- Stands between a gimbal's pan motor unit and the plate that carries the gimbal, and houses the motor's circuit board.
- Datum: the motor unit's mounting face, on the pan axis; x right, y back (mm). The plate's top is 12 below.
- Motor unit: four M2.5 threads on a 36 mm circle at 45°, screwed from below. Its encoder, 28 across, hangs 10 down. Motor wires come down at y 19.
- Plate: M2.5 threads at (±30.5, ±32.5), screwed from above.
- Board: 30 x 22.4 x 1, corners rounded 1, centred on y 23.7, upper face 10.5 down, pressed up from below by a cover. Only the outer 0.5 mm of its edges is free of copper.
- A cable leaves to the right at y 12.
- Load: 60 N along the axis in a hard landing.
- Outdoors, dry. 200 a year.

This is a shallow box, open below, because the board and the motor screws go in from underneath. The encoder and the motor wires come down through the top. It is milled from 6061, hollowed from below, then turned over and counterbored.

It measures 70 x 74 x 12 mm with a 2 mm top and 2 mm side walls. The front corners stay solid round their screws. So does the metal on both sides of the board, and there the board lies in a rebate 1.5 mm deep. Metal must not touch copper, so the ledges overlap its two side edges by only 0.5 mm. That alone isn't enough: at the board's back corners the hollow's 3.3 mm rounding reaches up to 1 mm past the bare edge onto copper, and the board's 0.2 mm of play lets a side ledge overlap by 0.7 mm. So polyimide tape 4 mm wide, enough to cover the whole rounding, is stuck along both side edges of the board's upper face, right into the back corners, before the board goes in.

The top has a 29 mm hole for the encoder, with a 7 mm slot running back from it for the wires. A 4 x 4 mm notch lets the cable out. In a hard landing each motor screw takes 15 N. About 20 mm from the wall, on a strip 20 mm wide, that is some 22 MPa. The screws to the plate sit in counterbores 5 mm deep.

CAD program (build123d, mm):

```python
"""Pan base. The origin is the pan drive's mounting face. The driver's board lies in a rebate behind the encoder."""

from math import cos, radians, sin, tan
from build123d import *

Z = Vector(0, 0, 1)
CORNERS = [(1, 1), (-1, 1), (-1, -1), (1, -1)]
CLEAR = {2: 2.2, 2.5: 2.7, 3: 3.2, 4: 4.3}
CARRIER_Z = 316
CARRIER_T = 6
PAN_Z, PAN_BASE, PAN_BASE_HOLES, PAN_BASE_WALL = 334, (70, 74), (61, 65), 2
DRUM_H = 26
DRIVE_PCD = 36
PHASE_DROP_Y = 19
ENCODER_D = 28
ENCODER_H = 10
CABLE_WAY = 6
BOX_L = DRUM_H - 0.6
DRIVER = (30, BOX_L - 3, 1)
DRIVER_PLAY = 0.2
PAN_DRIVER_LEDGE = 0.5  # nominal overlap of the metal ledges on the board's side edges, as wide as its bare margin; polyimide tape on the board keeps them off its copper
PAN_DRIVER_Y, PAN_DRIVER_DROP = 23.7, ENCODER_H + 0.5  # the pan's driver lies face down in the pan base, over a hatch in the carrier
PAN_BUS_Y = 12


def outline(points):
    """A face through (u, v) corners; a third number rounds that corner."""
    corners, ends = [Vector(p[:2]) for p in points], []
    with BuildSketch() as sketch:
        with BuildLine():
            for k, (corner, point) in enumerate(zip(corners, points)):
                back, on = (corners[k - 1] - corner).normalized(), (corners[(k + 1) % len(corners)] - corner).normalized()
                cut = point[2] / tan(radians(back.get_angle(on)) / 2) if len(point) > 2 else 0
                ends.append((corner + back * cut, corner + on * cut))
                if cut:
                    TangentArc(*ends[-1], tangent=-back)
            for (_, start), (end, _) in zip(ends, ends[1:] + ends[:1]):
                Line(start, end)
        make_face()
    return sketch.sketch


def halved(points):
    """The right half of an outline, and its mirror image."""
    return points + [(-u, *rest) for u, *rest in points[::-1]]


def polar(radius, angle, z=0):
    return Vector(radius * cos(radians(angle)), radius * sin(radians(angle)), z)


def rod(at, along, d, length, mode=Mode.ADD):
    with Locations(Plane(at, z_dir=along)):
        Cylinder(d / 2, length, align=(Align.CENTER, Align.CENTER, Align.MIN), mode=mode)


def block(xs, ys, zs, mode=Mode.ADD):
    with Locations((min(xs), min(ys), min(zs))):
        Box(*(abs(b - a) for a, b in (xs, ys, zs)), align=Align.MIN, mode=mode)


def hole(at, along, d, depth):
    rod(at, along, d, depth, Mode.SUBTRACT)


ARM_ANGLES = (45, 135, 225, 315)  # of the motor unit's four screws
DRIVE_HOLES = [polar(DRIVE_PCD / 2, a) for a in ARM_ANGLES]
PAN_BASE_SCREWS = [(sx * PAN_BASE_HOLES[0] / 2, sy * PAN_BASE_HOLES[1] / 2) for sx, sy in CORNERS]

high, ledge = PAN_Z - CARRIER_Z - CARRIER_T, DRIVER[0] / 2 - PAN_DRIVER_LEDGE
w, h = (size / 2 - PAN_BASE_WALL for size in PAN_BASE)
with BuildPart() as base:
    with BuildSketch():
        RectangleRounded(*PAN_BASE, 5)
        Circle(ENCODER_D / 2 + 0.5, mode=Mode.SUBTRACT)
        with Locations((0, PHASE_DROP_Y / 2)):
            SlotCenterToCenter(PHASE_DROP_Y, CABLE_WAY + 1, rotation=90, mode=Mode.SUBTRACT)
        with Locations(*DRIVE_HOLES, *PAN_BASE_SCREWS):
            Circle(CLEAR[2.5] / 2, mode=Mode.SUBTRACT)
    extrude(amount=-high)
    room = [(w - 11, -h, 4), (w, 11 - h, 4), (w, PAN_DRIVER_Y - 5, 4), (ledge, PAN_DRIVER_Y - 5, 1), (ledge, h, 3.3)]
    extrude(Plane.XY.offset(-high) * outline(halved(room)), high - PAN_BASE_WALL, mode=Mode.SUBTRACT)
    with BuildSketch(Plane.XY.offset(-high)):
        with Locations((0, PAN_DRIVER_Y)):
            RectangleRounded(DRIVER[0] + 2 * DRIVER_PLAY, DRIVER[1] + 2 * DRIVER_PLAY, 1.6)
    extrude(amount=high - PAN_DRIVER_DROP, mode=Mode.SUBTRACT)
    block((0, PAN_BASE[0]), (PAN_BUS_Y - 2, PAN_BUS_Y + 2), (-high, 4 - high), Mode.SUBTRACT)  # the bus leaves here
    for x, y in PAN_BASE_SCREWS:
        hole((x, y, 0), -Z, 5, 5)

result = base.part
```
